A toy drone has two rotors on one mast, and this shaft drives the lower one while a 1.5 mm shaft turns the other way inside it. Heights count from its foot. A gear grips it up to 2.4 mm, and a bronze bush of 2.53 mm bore carries it from 2.7 to 6.7 mm. The rotor head covers it from 17.4 mm to its top end at 36 mm and is tight on the last 3.2 mm. The tight seats in gear and head are bored 2.42 mm, and each has a key that stands 0.11 mm into its bore, with its flat face 1.1 mm from the axis. It carries 5.5 mN m at up to 3,550 rpm. When a child grabs the upper rotor, 10 N sideways at 57.9 mm reaches it through the inner shaft's bushes at its two ends. The yearly number is 50,000.

Bending by a child's hand governs here, not torque. I use hard-drawn stainless 304 tube, 2.5 mm outside and 1.9 mm inside. The grab acts 51.2 mm above the bush, and the section modulus is 1.02 mm³, so the stress is at most 10 × 51.2/1.02 = 502 MPa. Soft tube would bend at that; hard-drawn tube does not. Torsion adds less than 3 MPa.

The bore leaves 0.2 mm all round the inner shaft, so the two never need to touch.

The tube is sawn to 36 mm and a flat 0.15 mm deep is ground at each end for the keys. A knurl would stand proud and could not pass the bush. The upper flat runs 0.2 mm beyond the head's seat, so the key cannot ride on its end. The flats halve the 0.3 mm wall, but they lie inside gear and head, away from the highest bending. The end edges are broken by 0.1 mm.

CAD program (OpenSCAD, mm):

```openscad
// Outer shaft.

$fn = 96;
eps = 0.01;

FRAME_Z = 83;
FRAME_T = 0.9;
INNER_HUB_H = 3.9;
OUTER_HUB_H = 4;
INNER_GEAR_Z = FRAME_Z + FRAME_T + 0.3;
GUIDE_L = 2;
FLANGE_T = 0.4;
GUIDE_Z = INNER_GEAR_Z + INNER_HUB_H;
OUTER_GEAR_Z = GUIDE_Z + FLANGE_T;
TUBE_Z = GUIDE_Z + GUIDE_L;
TUBE_D = 2.5;
TUBE_BORE = 1.9;
TUBE_L = 36;
TUBE_FLAT = 0.15;
LOWER_SEAT = 3.2;
GEAR_SEAT = OUTER_GEAR_Z + OUTER_HUB_H - TUBE_Z;
FLAT_RUN_OUT = 0.2;
TUBE_EDGE = 0.1;

// What a flat on its +x side takes off a shaft, between two heights.
module flat(d, deep, start, end) {
    translate([d / 2 - deep, -d / 2, start])
        cube([deep + 0.2, d, end - start]);
}

module dowel(d, length, edge) {
    rotate_extrude()
        polygon([
            [0, 0],
            [d / 2 - edge, 0],
            [d / 2, edge],
            [d / 2, length - edge],
            [d / 2 - edge, length],
            [0, length]
        ]);
}

module outer_shaft() {
    difference() {
        dowel(TUBE_D, TUBE_L, TUBE_EDGE);
        translate([0, 0, -eps])
            cylinder(d = TUBE_BORE, h = TUBE_L + 2 * eps);
        // flats for gear and head
        flat(TUBE_D, TUBE_FLAT, -eps, GEAR_SEAT);
        flat(TUBE_D, TUBE_FLAT, TUBE_L - LOWER_SEAT - FLAT_RUN_OUT, TUBE_L + eps);
    }
}

outer_shaft();
```
